This part closes the end of a flat box hull on a seabed mining vehicle. One drawing should serve bow and stern, so two a year; the stern may have openings that it doesn't need.

Heights are from the hull floor's upper face, widths from the centre line. The deck's underside is at 650 mm and the side walls' inner faces are at 2,030 mm each way. At the bow two slew cylinders, 380 mm in diameter, pass through the plate at a height of 375 mm. As they swing, each one's axis moves between 524 and 672 mm from the centre line. A pipe on each outboard side reaches 222 mm from that axis.

A tongue that carries the boom's turret butts against the bow plate's outer face and is welded to it, over the lowest 150 mm and 2,300 mm of width. It pushes aft with up to 1.8 MN. Sea water is on both sides.

Two things shape this plate: room for the swinging cylinders, and the tongue's push low on its face.

I cut it from 60 mm S355, 4,060 × 650 mm, to weld in between floor, deck and side walls. Each cylinder gets a window 700 mm wide and 430 mm high, centred 620 mm from the middle. That leaves 25 mm above and below the barrel, about 60 mm inboard at full swing and about 75 mm outside the pipe. The corners have a radius of 100 mm, so that no sharp notch sits in a loaded frame.

The windows start 160 mm above the floor, just over the tongue. The strip below them takes the push. Treated as a cantilever from the floor's weld, it sees 1.8 MN / 2,300 mm × 75 mm on a 60 mm section, about 98 MPa. A fillet on the tongue's upper edge has no room there: for 60 mm plate it has a leg of 0.7 × 60 = 42 mm, and under each window only 10 mm of plate stands above the tongue. The sills can't rise by the missing 32 mm, since the barrels pass 25 mm above them. So I ask the tongue's designer to bevel its upper edge under both windows, 42 mm deep at 45°, from 270 to 970 mm each side of the centre line. A groove weld then lies within the tongue's thickness and clear of the barrels, and the 10 mm of plate takes the edge of its cap. The same plate closes the stern, where the windows simply stay open to the sea.

The model, in FreeCAD:

```python
"""End plate. The slew cylinders swing in the windows.

x runs across from the centre line and y up; the hull floor's upper face lies at y = 2210.
"""

import FreeCAD as App
import Part
from FreeCAD import Vector

EDGE_BREAK = 0.5  # ground onto the edges of outline and windows, before blasting
HULL_X = 2030
BELLY_Z = 2160
BELLY_T = 50
DECK_Z = 2900
DECK_T = 40
END_T = 60
WEB_LOW, WEB_HIGH = BELLY_Z + BELLY_T, DECK_Z - DECK_T
SLEW_Z = 2585


def upright(edge):
    return abs(edge.Vertexes[0].Z - edge.Vertexes[-1].Z) > 1e-6


def oblong(x0, x1, y0, y1, radius=0):
    """An oblong block, with its corners rounded if a radius is given."""
    block = Part.makeBox(x1 - x0, y1 - y0, END_T, Vector(x0, y0, 0))
    if radius:
        block = block.makeFillet(radius, [edge for edge in block.Edges if upright(edge)])
    return block


shape = oblong(-HULL_X, HULL_X, WEB_LOW, WEB_HIGH)
windows = [oblong(x - 350, x + 350, SLEW_Z - 215, SLEW_Z + 215, 100) for x in (-620, 620)]  # the sills lie 10 over the tongue, which needs a bevel there for a groove weld

part = shape
for window in windows:
    part = part.cut(window)
rims = [edge for edge in part.Edges if not upright(edge)]
part = part.makeChamfer(EDGE_BREAK, rims)

result = part
Part.show(result)
```
